Both cutting motors hang their heat and their alignment on this plate under the mower. Each loses about 25 W at full load. 60,000 a year; wet grass below, dry hull above.

Datum: centre of the upper face; u through the motors, v across.
- **Motors:** at u ±90.1, 52 in diameter; pilot 22 x 3; four M4 on radius 18 at 45 degrees; a 3.2 dowel hole, 3 deep, on radius 18 toward +u. Each is sealed by a 44 x 1.5 O-ring.
- **Carrier above:** eight posts at u ±20 and ±62, v ±23, with cored holes for 3.5 mm screws. The posts are closed at the top, but water that came up through the plate past a screw could creep out under the post's foot into the hull, so each screw's head sits on a bonded seal, 4.5 x 7 x 1. A 2 mm rubber lip is clamped outside a racetrack of radius 28 round the motors. A gate stub hangs at the centre.
- **Guard below:** its wall lies 4 to 7 below datum, open within radius 36.5, with 8.6 holes at (±146.1, 0) and (±60, ±56). M4 x 8 screws hold it by 12 x 1 washers, as their 7.6 heads would pass through the holes.
- **Discs:** turn from 16 below; their 17 mm necks reach 7 below.

Up to 50 W has to leave a sealed hull, and both spindles need one true face. A die-cast A380 plate, 4 mm thick, does both: the motors bolt to it metal on metal, and its underside stands in the discs' wind. Five fins and a rim, 7 mm deep, add surface there. They pass through the guard's opening and end 5 mm above the discs.

The outline is a racetrack with wings only where the guard's screws need them. Six bosses, 7.4 mm across, fill the guard's wall thickness, so its screws clamp on metal while the 8.6 mm holes let the plastic move.

Cast dowels set each motor's angle. Grooves 1.15 deep take the O-rings, and a ridge 0.5 high presses into the rubber lip to seal it. A shallow recess clears the carrier's gate stub.

Pilots and plain screw holes are cored with draft. Only the six guard threads are drilled and tapped.

The model, in FreeCAD:

```python
"""Motor plate. Both cutting motors are bolted to it, metal on metal, and its fins stand in the discs' wind. A narrow ridge seals it on the rubber lip above.
x is u and y is v. Heights count from the ground at the lowest cut: the upper face, the brief's datum, lies at z = 56."""

import math
import FreeCAD as App
import Part
from FreeCAD import Vector

WALL = 3
GATE_LAND = 2  # the straight edge on which the trim die shears a die casting's gate
DISC_DX = 77.5
DISC_DY = 46
DISC_U = math.hypot(DISC_DX, DISC_DY)
GUARD_Z = 49
PLATE_R, PLATE_Z, CUTTER_FACE, FIN_Z, PLATE_RIM_R = 42, GUARD_Z + WALL, 56, 45, 35.5
GUARD_SCREW_U, GUARD_SCREW_V, PLATE_EDGE = 60, 56, 6
PLATE_BOSS = 7.4
PLATE_SCREWS = [(u, v) for u in (-62, -20, 20, 62) for v in (-23, 23)]
GUARD_SCREWS = [(s * u, v) for s in (-1, 1) for u, v in ((DISC_U + GUARD_SCREW_V, 0), (GUARD_SCREW_U, -GUARD_SCREW_V), (GUARD_SCREW_U, GUARD_SCREW_V))]
CUTTER_SCREW_R = 18
DOWEL_D = 3

ORIGIN, UP = Vector(0, 0, 0), Vector(0, 0, 1)


def lean(degrees):
    return math.tan(math.radians(degrees))


def polar(r, degrees):
    return r * math.cos(math.radians(degrees)), r * math.sin(math.radians(degrees))


def around(r, count, first=0):
    return [polar(r, first + 360 * k / count) for k in range(count)]


def outline(size, z, grow=0):
    """A closed outline at height z, a rounded rectangle of size (width, length, radius), moved outward by grow."""
    w, l, r = size
    x, y = w / 2 - r, l / 2 - r
    r += grow
    turns = []
    for k, (a, b) in enumerate(((1, -1), (1, 1), (-1, 1), (-1, -1))):
        arc = [polar(r, 90 * k + degrees) for degrees in (-90, -45, 0)]
        turns.append([Vector(a * x + dx, b * y + dy, z) for dx, dy in arc])
    edges = []
    for turn, following in zip(turns, turns[1:] + turns[:1]):
        edges.append(Part.Arc(*turn).toShape())
        if (turn[-1] - following[0]).Length > 1e-5:
            edges.append(Part.LineSegment(turn[-1], following[0]).toShape())
    return Part.Wire(edges)


def prism(size, z0, z1, draft=0, grow=0):
    """The outline at z0, carried to z1; it narrows on the way by the draft."""
    if not draft:
        return Part.Face(outline(size, z0, grow)).extrude(Vector(0, 0, z1 - z0))
    return Part.makeLoft([outline(size, z0, grow), outline(size, z1, grow - abs(z1 - z0) * lean(draft))], True, True)


def peg(at, d, z0, z1, draft=0):
    """A round of diameter d at z0, carried to z1; it narrows on the way by the draft."""
    base, way, h = Vector(at[0], at[1], z0), Vector(0, 0, z1 - z0), abs(z1 - z0)
    if draft:
        return Part.makeCone(d / 2, d / 2 - h * lean(draft), h, base, way)
    return Part.makeCylinder(d / 2, h, base, way)


def fin(u, v, t, z0, z1, draft):
    """A rib along x from -u to u, t thick at its root z0, hanging down to z1."""
    h = z0 - z1
    taper = h * lean(draft)
    wedge = Part.makeWedge(-u, 0, -t / 2, -t / 2 + taper, -u + taper, u, h, t / 2, t / 2 - taper, u - taper)
    wedge.Placement = App.Placement(Vector(0, v, z0), App.Rotation(Vector(1, 0, 0), -90))
    return wedge


def frame(size, z0, z1, inner, outer, draft=0):
    """A wall along an outline, between two distances from it."""
    return prism(size, z0, z1, draft, outer).cut(prism(size, z0, z1, -draft, inner))


def turned(*profile):
    """A half section (r, z) turned about z."""
    points = [Vector(r, 0, z) for r, z in profile]
    return Part.Face(Part.makePolygon(points + points[:1])).revolve(ORIGIN, UP, 360)


def track(r):
    """The racetrack round both cutting motors."""
    return 2 * (DISC_U + r), 2 * r, r


def ridge(r, t, z, h, draft):
    """The sealing ridge on the racetrack of radius r, t thick at its root z."""
    taper = h * lean(draft)
    points = [Vector(DISC_U, -y, height) for y, height in ((r, z), (r + t, z), (r + t - taper, z + h), (r + taper, z + h))]
    section = Part.Face(Part.makePolygon(points + points[:1]))
    end = section.revolve(Vector(DISC_U, 0, 0), UP, 180)
    side = section.extrude(Vector(-2 * DISC_U, 0, 0))
    return end.multiFuse([side, end.rotated(ORIGIN, UP, 180), side.rotated(ORIGIN, UP, 180)]).removeSplitter()


DISCS = [(-DISC_U, 0), (DISC_U, 0)]


def cutter_screws():
    return [(u + x, y) for u, _ in DISCS for x, y in around(CUTTER_SCREW_R, 4, 45)]


def plate_holes():
    """The cored holes for the motors' pilots and for the screws."""
    return [peg(at, d, CUTTER_FACE, PLATE_Z, -2) for places, d in ((DISCS, 22.1), (cutter_screws(), 4.4), (PLATE_SCREWS, 3.9)) for at in places]


def dowel(at, z):
    """It clocks a motor on its seat."""
    return peg((at[0] + CUTTER_SCREW_R, at[1]), DOWEL_D, z, z + 2.5, 3)


wings = [(2 * (u + PLATE_EDGE), 2 * (v + PLATE_EDGE), PLATE_EDGE) for u, v in ((GUARD_SCREW_U, GUARD_SCREW_V), (DISC_U + GUARD_SCREW_V, 0))]
layers = []
for plan in (track(PLATE_R), *wings):
    layers += [prism(plan, PLATE_Z, PLATE_Z + GATE_LAND), prism(plan, PLATE_Z + GATE_LAND, CUTTER_FACE, 3)]
p = layers[0].multiFuse(layers[1:]).removeSplitter()

fins = [fin(58, v, 2.8, PLATE_Z, FIN_Z, 2) for v in range(-14, 15, 7)]
p = p.multiFuse([frame(track(PLATE_RIM_R), PLATE_Z, FIN_Z, -3, 0, 2), *fins]).removeSplitter()

middle = Part.makeLine(*[Vector(u, v, PLATE_Z) for u, v in DISCS])
roots = [e for e in p.Edges if abs(e.CenterOfMass.z - PLATE_Z) < 0.1 and e.distToShape(middle)[0] < PLATE_RIM_R + 1]
p = p.makeFillet(0.8, roots)

bosses = [peg(at, PLATE_BOSS, PLATE_Z, GUARD_Z, 2) for at in GUARD_SCREWS]  # the guard's washers land on these
p = p.multiFuse([ridge(31, 1.6, CUTTER_FACE, 0.5, 30), *[dowel(at, CUTTER_FACE) for at in DISCS], *bosses])

groove = turned((21.7, CUTTER_FACE), (21.75, CUTTER_FACE - 1.15), (23.8, CUTTER_FACE - 1.15), (23.85, CUTTER_FACE))
p = p.cut([groove.translated(Vector(u, v, 0)) for u, v in DISCS])  # for the motors' O-rings
p = p.cut([*plate_holes(), peg((0, 0), 8, CUTTER_FACE, CUTTER_FACE - 1, 15)])  # the recess clears the carrier's gate
p = p.cut([peg(at, 4, GUARD_Z, CUTTER_FACE) for at in GUARD_SCREWS])

result = p
Part.show(result)
```
